- A guard for the electronics and wiring along the left shin of a powered leg. One per suit, ten suits a year.
- Datum: ankle axis; x up the shin, z outward from the middle of the link's ankle fork.
- Link: 54 mm wide, open outward at z 26, M3 threads in the rear side at x 130 and 300, z 16.
- Ankle motor: axis at z 60, 36 mm across, with a 40 mm square flange up to x 123. It ends at x 198, where two plugs and their leads leave it.
- Knee: axis at x 440, with a fixed dome 92 mm across that reaches z 52. The shank swings 110° under it.
- A 7.4 mm cable bundle crosses outside that dome and enters the link at x 329.
- Gear guards of 62 mm radius surround the knee below the dome.
- Bumps only; the motor needs air.

Three things rise out of a slim channel: motor, plugs and cable. One printed PA12 shell takes in all of them without tooling. Its wall is 2.5 mm, it is 66 to 68 mm wide, and it closes the front, outside and back.

The motor sits in an open slot, 42 mm wide at its flange and 37 mm along its body, so it keeps its air. Just behind it a low cowl, to z 66, covers the plugs and fades out by x 265.

At the top the main shell stops at x 374, 66 mm from the knee's axis and clear of the guards. Only a scoop goes on, to x 400. It starts at z 54, 2 mm above the dome, and leads the cable in while the knee bends.

Bosses 5 mm long rest on the link, and two M3 screws hold the cover from the rear.

The model, in CadQuery:

```python
"""Left shank cover. A shell round three sides of the shank, with a scoop that takes in the knee's cable and a cowl over the ankle motor's plugs."""

import math
import cadquery as cq

CLEAR = {3: 3.4, 4: 4.5, 5: 5.5, 6: 6.6, 8: 9}
COVER_GRIP = 3  # a cover's thickness under a screw head
LINK_HALF = 27
SHANK_COVER_SCREWS = (130, 300)
COVER_SCREW_Z = 16
SMALL = dict(adapter=(106, 118), flange=40, motor=36, length=60, cap=(30, 20))
MOTOR_FLANGE = 5
WALL = 2.5
SHANK_ROWS = [(98, -33, 33, -30, 41, (5, 6), 15), (165, -33, 33, -30, 44, (5, 6), 15), (215, -33, 33, -30, 52, (5, 6), 15),
              (300, -34, 34, -30, 53, (5, 6), 15), (380, -34, 34, -30, 53, (5, 6), 15)]
SHANK_FACE = [(104, -12, 12), (176, -12, 5), (190, 3, 5), (340, 3, 8), (356, -12, 5), (374, -12, 3), (374, 70, 0), (122, 70, 0), (104, 24, 20)]
SCOOP_ROWS = [(346, -19, 19, 30, 72, (3, 3), 48), (385, -20, 20, 30, 75, (3, 3), 48), (400, -22, 22, 30, 76, (3, 3), 48)]
DOME_TOP = 52
COWL_ROWS = [(196, -15, 15, 30, 66, (4, 4), 46), (215, -15, 15, 30, 66, (4, 4), 46), (265, -15, 15, 30, 61, (4, 4), 46)]


def mirrored(half):
    """The corners of an outline that is symmetric about its first axis."""
    return half + [(x, -y, r) for x, y, r in half[::-1]]


def outline(work, corners):
    """A closed polygon on a workplane through (x, y, corner radius)."""
    points = [cq.Vector(x, y) for x, y, _ in corners]
    for k, (p, (_, _, r)) in enumerate(zip(points, corners)):
        a, b = (points[k - 1] - p).normalized(), (points[(k + 1) % len(points)] - p).normalized()
        half = a.getAngle(b) / 2
        first = p + a * (r / math.tan(half)) if r else p
        work = work.lineTo(first.x, first.y) if k else work.moveTo(first.x, first.y)
        if r:
            middle = p + (a + b).normalized() * (r / math.sin(half) - r)
            last = p + b * (r / math.tan(half))
            work = work.threePointArc((middle.x, middle.y), (last.x, last.y))
    return work.close()


def section(x, y0, y1, z0, z1, n, mid):
    """The outline across X at x, widest at height mid. n: 2 an ellipse, 6 nearly square, above and below."""
    y, half, edges = (y0 + y1) / 2, (y1 - y0) / 2, []
    for high, power in zip((z1 - mid, z0 - mid), n):
        turns = [k * math.pi / 400 for k in range(401)]
        rise = [abs(math.sin(t)) ** (2 / power) if 0 < k < 400 else 0 for k, t in enumerate(turns)]
        fine = [(x, y + half * math.copysign(abs(math.cos(t)) ** (2 / power), math.cos(t)), mid + high * r) for t, r in zip(turns, rise)]
        run = [0]
        for a, b in zip(fine, fine[1:]):
            run.append(run[-1] + math.dist(a, b))
        between = []
        for k in range(1, 12):
            s = run[-1] * k / 12
            i = sum(r <= s for r in run) - 1
            a, b = cq.Vector(fine[i]), cq.Vector(fine[i + 1])
            between.append(a + (b - a) * ((s - run[i]) / (run[i + 1] - run[i])))
        ways = [cq.Vector(0, 0, way * high).normalized() * (run[-1] / 12) for way in (1, -1)]
        edges.append(cq.Edge.makeSpline([cq.Vector(fine[0]), *between, cq.Vector(fine[-1])], tangents=ways,
                                        parameters=list(range(13)), scale=False))
    return cq.Wire.assembleEdges(edges)


def closing(row, depth):
    """Rows that close an end over depth with a dome."""
    x, y0, y1, z0, z1, n, mid = row
    y = (y0 + y1) / 2
    return [(x + depth * (1 - math.sqrt(1 - f * f)), y + (y0 - y) * f, y + (y1 - y) * f, mid + (z0 - mid) * f, mid + (z1 - mid) * f, n, mid)
            for f in (0.12, 0.2, 0.3, 0.4, 0.5, 0.6, 0.7, 0.8, 0.87, 0.93, 0.97, 0.99, 1)]


def even(rows):
    """Rows at even steps, on curves that pass through the given ones without overshooting."""
    flat = [(*r[:5], *r[5], r[6]) for r in rows]
    steps = [math.hypot(b[0] - a[0], max(abs(v - u) for u, v in zip(a[1:5], b[1:5]))) for a, b in zip(flat, flat[1:])]
    rates = [[(v - u) / h for u, v in zip(a, b)] for a, b, h in zip(flat, flat[1:], steps)]
    slopes = [rates[0], *([2 * p * q / (p + q) if p * q > 0 else 0 for p, q in zip(a, b)] for a, b in zip(rates, rates[1:])), rates[-1]]
    out, count = [], min(max(round(sum(steps) / 15), 20), 40)
    for i in range(count):
        s, k = i * sum(steps) / (count - 1), 0
        while k < len(steps) - 1 and s > steps[k]:
            s, k = s - steps[k], k + 1
        t, h = s / steps[k], steps[k]
        r = [(1 + 2 * t) * (1 - t) ** 2 * a + t * (1 - t) ** 2 * h * p + t * t * (3 - 2 * t) * b + t * t * (t - 1) * h * q
             for a, b, p, q in zip(flat[k], flat[k + 1], slopes[k], slopes[k + 1])]
        out.append((*r[:5], (r[5], r[6]), r[7]))
    return out


def body(rows, wall=0.0, start=None, end=None):
    """A smooth solid along X through rows; with wall, the room inside it. start, end: the depth of a dome that closes that end."""
    rows = [(x, y0 + wall, y1 - wall, z0 + wall, z1 - wall, n, mid) for x, y0, y1, z0, z1, n, mid in rows]
    for way, depth in ((1, start), (-1, end)):
        first, *rest = rows[::way]
        first = (first[0] + way * (wall if depth else -bool(wall)), *first[1:])
        rows = ((closing(first, way * (depth - wall)) if depth else [first]) + rest)[::way]
    return cq.Workplane(obj=cq.Solid.makeLoft([section(*r) for r in even(rows)]))


scoop, cowl = 34, 45
screws = [(x, COVER_SCREW_Z) for x in SHANK_COVER_SCREWS]
motor, end = SMALL["adapter"][1] + MOTOR_FLANGE + 4, SMALL["adapter"][1] + SMALL["length"] + SMALL["cap"][1] + 1
wide, narrow = SMALL["flange"] / 2 + 1, SMALL["motor"] / 2 + 0.5

hood = body(SCOOP_ROWS, start=scoop).intersect(
    cq.Workplane("XZ")
    .polyline([(330, 50), (373, 50), (373, DOME_TOP + 2), (410, DOME_TOP + 2), (410, 90), (330, 90)])
    .close()
    .extrude(40, both=True)
)
motor_room = outline(
    cq.Workplane("XY", origin=(0, 0, 25)),
    mirrored([(60, -wide, 0), (motor, -wide, 1), (motor, -narrow, 0), (end, -narrow, 2)]),
).extrude(45)

cover = (
    body(SHANK_ROWS)
    .intersect(outline(cq.Workplane("XZ"), SHANK_FACE).extrude(60, both=True))
    .union(hood)
    .union(body(COWL_ROWS, end=cowl))
    .cut(body(SHANK_ROWS, WALL))
    .cut(body(SCOOP_ROWS, WALL, start=scoop))
    .cut(body(COWL_ROWS, WALL, end=cowl))
    .cut(motor_room)  # the ankle motor fills it
)

for way in (1, -1):
    cover = cover.union(cq.Workplane("XZ", origin=(0, -way * LINK_HALF, 0)).pushPoints(screws).circle(11 / 2).extrude(way * 5))

cover = (
    cover
    .cut(cq.Workplane("XZ", origin=(0, -LINK_HALF - COVER_GRIP, 0)).pushPoints(screws).circle(7 / 2).extrude(10))
    .cut(cq.Workplane("XZ", origin=(0, -LINK_HALF, 0)).pushPoints(screws).circle(CLEAR[3] / 2).extrude(COVER_GRIP))
)

result = cover
```
